Left cheek of an open-fronted benchtop press; 600 a year. It ties bed to head and takes 10 kN at y = 0, pulling them apart. Datum: ram axis y = 0, rearward positive; bench z = 0. Foot top z 10. Bed top z 58, y −56 to 225, its end 88 mm from the ram axis. Head and gibs: y −20 to 82, z 256 to 372, side face 89.46 mm from that axis. Keep the tool space free to y 60. Above z 256 a gearbox plate closes the rear at y 195.

Holes, y/z. Head: M10 at 42, 70/272, 356; dowel 10 at 56/314. Lifting bar 16: 114/353. Grease access: 12/292, 360. Strip arm M6: 150/303, 325. Guard M4: 125, 180/246.5. Top edge: M5 y −6, 24; M4 y 92, 180. Rear edges: M6 z 300, 340; M4 z 60, 135, 210. Bed edge: M4 y −50.5.

The load hangs well in front of the column, so bending decides. I use 12 mm S355: it welds well and can be laser-cut to any outline without tooling. Below z 220 nothing stands behind the plate, so the column runs back to y 225 and is 115 mm deep behind the throat. That gives 7 N/mm² of tension and 63 of bending, and about 74 in all where a clip hole enters the rear edge. Stopped at y 195 all the way down, it would bear about 115. From z 220 to 255 the edge slants forward to clear the gearbox plate.

The throat's corners have radii of 19 and 35 mm, since sharp ones would start cracks. The head's seat is milled 1.5 mm deep after welding, with a lead-in at the front and a shoulder at y 82 that squares the head. The lifting hole is 18 mm, for easy entry of the bar.

The part in build123d (millimetres):

```python
"""Left side plate, about its middle plane: x = 0 lies 94 mm to the left of the ram axis, and +x points to it."""

from build123d import *

CLEAR = {3: 3.4, 4: 4.5, 5: 5.5, 6: 6.6, 8: 9, 10: 11}
FOOT_Z = (2, 10)
FRAME_W, SIDE_T = 200, 12
OUTER = FRAME_W / 2
SIDE_X = OUTER - SIDE_T / 2
BED_FRONT = -56
FRAME_BACK = 195
BED_TOP = 58
THROAT_Y, THROAT_DEEP, THROAT_Z, THROAT_ROUNDS = 80, 110, (78, 206), (19, 35)
COLUMN_BACK, COLUMN_SLANT = 225, (220, 255)  # behind the throat, 20 kN give the two columns 70 N/mm2
HEAD_FRONT, HEAD_Z = -20, (256, 372)
HEAD_MID = sum(HEAD_Z) / 2
SEAT_DEEP, SEAT_LEAD = 1.5, 1  # the head's seats are milled into the welded frame
BAR_HOLE, BAR_AT = 18, (114, 353)  # a 16 bar through both plates lifts the press, over its centre of gravity
GUARD_HOLE_Y = -50.5  # two M4 for a tool guard, in front of the applicator plate
EDGE_HOLE_DEEP, GUARD_HOLE_DEEP = 14, 10  # tapped holes in the side plates' edges
SHAFT_RISE = 6
HEAD_BACK = 82
HEAD_SCREWS = [(y, z) for y in (42, 70) for z in (-42, 42)]
HEAD_SCREW_SINK = (19, 5.5)
HEAD_DOWEL = (56, 0)
DOWEL_D = 10
GIB_SCREW_Z = (-37, 34)
GIB_SETTER_Y = 8
NIPPLE_ACCESS = 10
GREASE_Y = 12
GIB_GREASE_Z = (-22, 46)
TORQUE_SCREWS = [(s * SIDE_X, SHAFT_RISE + z) for s in (-1, 1) for z in (-20, 20)]
BOX_SCREWS = [(s * SIDE_X, y) for s in (-1, 1) for y in (-6, 24)]
GUARD_GAP = 0.5
TOP_GUARD_SCREWS = [(s * SIDE_X, y) for s in (-1, 1) for y in (92, 180)]
BOTTOM_GUARD_TOP = HEAD_Z[0] - GUARD_GAP
BOTTOM_GUARD_SCREWS = [(y, BOTTOM_GUARD_TOP - 9) for y in (125, 180)]
ARM_Z = 312
ANGLE_SCREWS = [(150, z) for z in (-9, 13)]
CLIP_Z = (60, 135, 210)
X, Y, Z = (1, 0, 0), (0, 1, 0), (0, 0, 1)
CUT = Mode.SUBTRACT


def both(half, middle=0):
    return middle - half, middle + half


def shifted(places, by):
    return [(u + by[0], v + by[1]) for u, v in places]


def pad(sketch, axis, span, mode=Mode.ADD):
    """Extrudes a sketch over a span of an axis."""
    plane = {X: Plane.YZ.offset(min(span)), Y: Plane.XZ.offset(-min(span)), Z: Plane.XY.offset(min(span))}[axis]
    extrude(plane * sketch, abs(span[1] - span[0]), dir=axis, mode=mode)


def outline(corners):
    """A polygon; a corner's third number is its radius."""
    with BuildSketch() as sketch:
        with BuildLine():
            Polyline([c[:2] for c in corners], close=True)
        make_face()
        for u, v, radius in (c for c in corners if len(c) == 3):
            fillet(sketch.vertices().sort_by_distance((u, v, 0))[0], radius)
    return sketch.sketch


def circles(d, places=((0, 0),)):
    with BuildSketch() as sketch:
        with Locations(*places):
            Circle(d / 2)
    return sketch.sketch


def drill(d, axis, span, places=((0, 0),)):
    pad(circles(d, places), axis, span, CUT)


def facing(way, x, y, z):
    """A place whose z points along way."""
    return Location(Plane((x, y, z), x_dir=Y if way[0] else X, z_dir=way))


def head_seat(side):
    """What is milled off a side plate's inner face, in plan: a lead-in, the seat, and the shoulder that squares the head"""
    air, seat = -side * SIDE_T, side * (SEAT_DEEP - SIDE_T / 2)
    return [(air, HEAD_FRONT - SEAT_LEAD), (seat + side * 2 * SEAT_LEAD, HEAD_FRONT - SEAT_LEAD), (seat, HEAD_FRONT + SEAT_LEAD), (seat, HEAD_BACK), (air, HEAD_BACK)]


side = -1

through, face = both(SIDE_T / 2), side * SIDE_T / 2
with BuildPart() as plate:
    pad(outline([(BED_FRONT, FOOT_Z[1]), (COLUMN_BACK, FOOT_Z[1]), (COLUMN_BACK, COLUMN_SLANT[0]), (FRAME_BACK, COLUMN_SLANT[1]),
                 (FRAME_BACK, HEAD_Z[1]), (HEAD_FRONT, HEAD_Z[1]), (HEAD_FRONT, HEAD_Z[0]), (THROAT_Y, HEAD_Z[0], THROAT_ROUNDS[1]),
                 (THROAT_Y, BED_TOP, THROAT_ROUNDS[0]), (BED_FRONT, BED_TOP)]), X, through)
    with BuildSketch(Plane.YZ):
        with BuildLine():
            throat = ThreePointArc((THROAT_Y, THROAT_Z[0]), (THROAT_DEEP, sum(THROAT_Z) / 2), (THROAT_Y, THROAT_Z[1]))
            Line(throat @ 1, throat @ 0)
        make_face()
    extrude(amount=SIDE_T, both=True, mode=CUT)
    pad(outline(head_seat(side)), Z, (sum(THROAT_Z) / 2, HEAD_Z[1]), CUT)
    # Head screws, dowel, lifting bar, guards, torque plate, gib setters and the ways in to the gib's nipples
    with Locations(*[facing((side, 0, 0), face, y, HEAD_MID + z) for y, z in HEAD_SCREWS]):
        CounterBoreHole(CLEAR[10] / 2, HEAD_SCREW_SINK[0] / 2, HEAD_SCREW_SINK[1], SIDE_T)
    drill(DOWEL_D, X, through, shifted([HEAD_DOWEL], (0, HEAD_MID)))
    drill(BAR_HOLE, X, through, [BAR_AT])
    drill(NIPPLE_ACCESS, X, through, [(GREASE_Y, HEAD_MID + z) for z in GIB_GREASE_Z])
    drill(4, Z, (BED_TOP - GUARD_HOLE_DEEP, BED_TOP), [(0, GUARD_HOLE_Y)])
    drill(5, Z, (HEAD_Z[1] - EDGE_HOLE_DEEP, HEAD_Z[1]), [(0, y) for x, y in BOX_SCREWS if x > 0])
    drill(4, Z, (HEAD_Z[1] - GUARD_HOLE_DEEP, HEAD_Z[1]), [(0, y) for x, y in TOP_GUARD_SCREWS if x > 0])
    drill(4, X, through, BOTTOM_GUARD_SCREWS)
    drill(6, Y, (FRAME_BACK - EDGE_HOLE_DEEP, FRAME_BACK), [(0, HEAD_MID + z) for x, z in TORQUE_SCREWS if x > 0])
    if side < 0:
        drill(6, X, through, shifted(ANGLE_SCREWS, (0, ARM_Z)))
        drill(4, Y, (COLUMN_BACK - EDGE_HOLE_DEEP, COLUMN_BACK), [(0, z) for z in CLIP_Z])
    else:
        drill(6, X, through, [(GIB_SETTER_Y, HEAD_MID + z) for z in GIB_SCREW_Z])

result = plate.part
```
